- Job: anchors the upper end of an upright pivot post under the deck of a hand-pushed machine. A shift fork swings on the post.
- Datum: the deck's flat underside, on the post's axis. The deck is 3 mm steel.
- Post: 15.9 mm in diameter, with a shoulder at its top and an M12 end 16 long above that, of which the first 4.2 is a relief 9.4 in diameter.
- Fork: its upper leg lies 30.2 mm below the deck and must swing freely. A nut on that leg travels 46 mm from the axis.
- A steel plate 4.8 thick and 22 deep hangs under the deck. Its rear face is 6.6 mm ahead of the axis, and it can be cut to end at this part and stiffen it.
- Load, with the post's lower end unsupported: 330 N lengthwise at 131 mm below the deck, and 370 N crosswise at 75 mm.
- Dry and indoors; 300 a year.

The post hangs free, so this part must take its whole bending. At the post's shoulder the two loads make 33 and 17 N m, together about 37 N m. Over the shoulder's radius of nearly 8 mm that asks about 5 kN of the thread, which M12 in mild steel bears.

I turn a plain boss from S235, which welds well to the deck. It is 29.5 high, so the fork's leg passes 0.7 below it and the post stays as short as it can. The diameter of 38.1 spreads the moment over a long ring of weld on thin sheet and gives the stiffening plate a flank to be welded to. It also stays well inside the path of the fork's nut.

The tapped hole is blind, with 19 of full thread for the post's 16, so that the shoulder seats before the thread runs out. About 2 mm of metal remains above the drill's point. The outer edges are broken by 0.5.

The model, in build123d:

```python
"""Fork boss. The origin is on the post's axis, in the lower face, where the post's shoulder seats; z runs up to the deck's underside."""

import math
from build123d import *

def tan(degrees):
    return math.tan(math.radians(degrees))


SHEET = 3.04
PITCH = {5: 0.8, 6: 1, 8: 1.25, 10: 1.5, 12: 1.75}  # ISO metric coarse
CORE = {5: 4.2, 6: 5, 8: 6.8, 10: 8.5, 12: 10.2}  # tap drills
DECK_Z = 203
BOSS_Z = 170.5
BOSS_D = 38.1
POST_SCREW = 12
POST_THREAD = 16


def turned(*corners):
    """Half the section of a round piece about z, through (diameter, z) corners; a third number chamfers that corner."""
    with BuildSketch(Plane.XZ) as sketch:
        Polygon(*[(corner[0] / 2, corner[1]) for corner in corners], align=None)
        for corner in corners:
            if len(corner) > 2:
                chamfer(sketch.vertices().sort_by_distance((corner[0] / 2, corner[1], 0))[0], corner[2])
    return sketch.sketch


def drill_depth(size, depth):
    """How deep a blind tapped hole is drilled."""
    return depth + 3 * PITCH[size]


def tapped(size, depth):
    """A blind tapped hole from z = 0 downward, with the drill's point."""
    floor = -drill_depth(size, depth)
    with BuildPart() as hole:
        revolve(turned((0, 0), (size, 0), (size, -depth), (CORE[size], -depth), (CORE[size], floor), (0, floor - CORE[size] / 2 / tan(59))))
    return hole.part


height = DECK_Z - SHEET - BOSS_Z
with BuildPart() as boss:
    revolve(turned((0, 0), (BOSS_D, 0, 0.5), (BOSS_D, height, 0.5), (0, height)))
    add(tapped(POST_SCREW, POST_THREAD + 3), rotation=(180, 0, 0), mode=Mode.SUBTRACT)

result = boss.part
```
